Needed: the body at the end of a multirotor's boom, which joins motor mounting discs to the tube. 240 a year.

Datum: where the motor's upright axis crosses the boom's axis.

- Boom: carbon tube, 20 mm outside, 18 mm bore, ending 4 mm past the datum. The body must grip it, and turn on it for levelling before it is tightened.
- Discs: aluminium, 46 mm across, with an 8 mm hole on the motor's axis, one above and one below, held by two M3 through screws 17.5 mm to either side of the boom's axis.
- Motor screws: four on a 16 to 25 mm circle, at 45 degrees to the boom, with low heads 5.7 mm wide under the disc.
- Motor leads run from the boom to an 8 mm hole in each disc, 15 mm outboard, or out through the outer end.
- Thrust 50 N at most, motor torque 0.7 N m. Dry outdoor use.

Tube socket, lead chamber and screw-head room cross each other inside a small body. A mould would need several cores for 240 pieces a year, so I print it in PA12.

It is 44 mm across, just inside the discs, and 26 mm high, which leaves 2.9 mm over the 20.2 mm socket for the motor screws' heads. The socket ends in a shoulder 4 mm past the motor axis, so the boom finds its own depth.

A 1.5 mm slit runs through one side at mid-height. The disc screw on that side closes it onto the tube, so no separate clamp screw is needed, and easing it frees the pod for levelling.

Outboard of the tube a chamber opens to both discs, with a 16 mm way in from the boom and a 14 mm mouth through the outer wall. Four shallow scoops lighten the outside and leave at least 1.5 mm of wall at the chamber.

The part in FreeCAD (millimetres):

```python
"""Pod."""

import math
import FreeCAD as App
import Part
from FreeCAD import Vector

TUBE_PLAY = 0.1  # between the boom and its socket, all round
HUB_GAP = 26
BOOM_D = 20
BOOM_PAST = 4
POD_D, POD_PITCH, POD_MOUTH_D, POD_SCREW_D, POD_SLIT = 44, 35, 14, 3.6, 1.5
POD_SCOOP, POD_SCOOP_RADII, POD_SCOOP_ANGLES = 3, (9.5, 7), (-120, -55, 55, 120)
DISC_HOLE_D = 8
HEAD_ROOM_D = 6.5
MOTOR_HOLES = (16, 25)  # least and largest spacing of an outrunner's four M3 screws
POD_WAY_D, POD_ROOM_R, POD_ROOM_X = 16, 17.5, 6.5  # open from the boom to both discs and the mouth, for the motor wires
UP = Vector(0, 0, 1)
ALONG = Vector(1, 0, 0)


def polar(radius, angle):
    return radius * math.cos(math.radians(angle)), radius * math.sin(math.radians(angle))


def prism(edges):
    """The closed outline, drawn in XY, through the whole height of the pod."""
    face = Part.Face(Part.Wire([e.toShape() for e in edges]))
    face.translate(UP * (-HUB_GAP / 2))
    return face.extrude(UP * HUB_GAP)


def hole(x, y, diameter):
    return Part.makeCylinder(diameter / 2, HUB_GAP, Vector(x, y, -HUB_GAP / 2))


def head_slot(angle):
    middle = sum(MOTOR_HOLES) / 4
    half = (MOTOR_HOLES[1] - MOTOR_HOLES[0]) / 4
    r = HEAD_ROOM_D / 2
    x1, x2 = middle - half, middle + half
    slot = prism([
        Part.LineSegment(Vector(x1, -r, 0), Vector(x2, -r, 0)),
        Part.Arc(Vector(x2, -r, 0), Vector(x2 + r, 0, 0), Vector(x2, r, 0)),
        Part.LineSegment(Vector(x2, r, 0), Vector(x1, r, 0)),
        Part.Arc(Vector(x1, r, 0), Vector(x1 - r, 0, 0), Vector(x1, -r, 0)),
    ])
    slot.rotate(Vector(0, 0, 0), UP, angle)
    return slot


def wire_room(fillet):
    """The part of the round room beyond POD_ROOM_X, with its two corners rounded."""
    cx = POD_ROOM_X + fillet
    cy = math.sqrt((POD_ROOM_R - fillet) ** 2 - cx ** 2)
    angle = math.degrees(math.atan2(cy, cx))
    tx, ty = polar(POD_ROOM_R, angle)
    mx, my = polar(fillet, (angle + 180) / 2)
    mx, my = cx + mx, cy + my
    return prism([
        Part.LineSegment(Vector(POD_ROOM_X, cy, 0), Vector(POD_ROOM_X, -cy, 0)),
        Part.Arc(Vector(POD_ROOM_X, -cy, 0), Vector(mx, -my, 0), Vector(tx, -ty, 0)),
        Part.Arc(Vector(tx, -ty, 0), Vector(POD_ROOM_R, 0, 0), Vector(tx, ty, 0)),
        Part.Arc(Vector(tx, ty, 0), Vector(mx, my, 0), Vector(POD_ROOM_X, cy, 0)),
    ])


def scoop(angle):
    out = Vector(*polar(1, angle), 0)
    centre = out * (POD_D / 2 - POD_SCOOP)
    ellipse = Part.Ellipse(centre + UP * POD_SCOOP_RADII[0], centre + UP.cross(out) * POD_SCOOP_RADII[1], centre)
    return Part.Face(Part.Wire([ellipse.toShape()])).extrude(out * (2 * POD_SCOOP))


pod = hole(0, 0, POD_D)
cuts = [hole(0, y, POD_SCREW_D) for y in (-POD_PITCH / 2, POD_PITCH / 2)]
cuts += [head_slot(45 + 90 * i) for i in range(4)]  # room for the heads of the motor screws
cuts.append(hole(0, 0, DISC_HOLE_D))
cuts.append(wire_room(2))
cuts.append(Part.makeCylinder(BOOM_D / 2 + TUBE_PLAY, POD_D, Vector(BOOM_PAST - POD_D, 0, 0), ALONG))
cuts.append(Part.makeCylinder(POD_WAY_D / 2, POD_ROOM_X + 1, Vector(0, 0, 0), ALONG))
cuts.append(Part.makeCylinder(POD_MOUTH_D / 2, POD_D, Vector(POD_ROOM_X, 0, 0), ALONG))
cuts += [scoop(a) for a in POD_SCOOP_ANGLES]
cuts.append(Part.makeBox(2 * POD_D, POD_D, POD_SLIT, Vector(-POD_D, 0, -POD_SLIT / 2)))
for tool in cuts:
    pod = pod.cut(tool)

result = pod.removeSplitter()
Part.show(result)
```
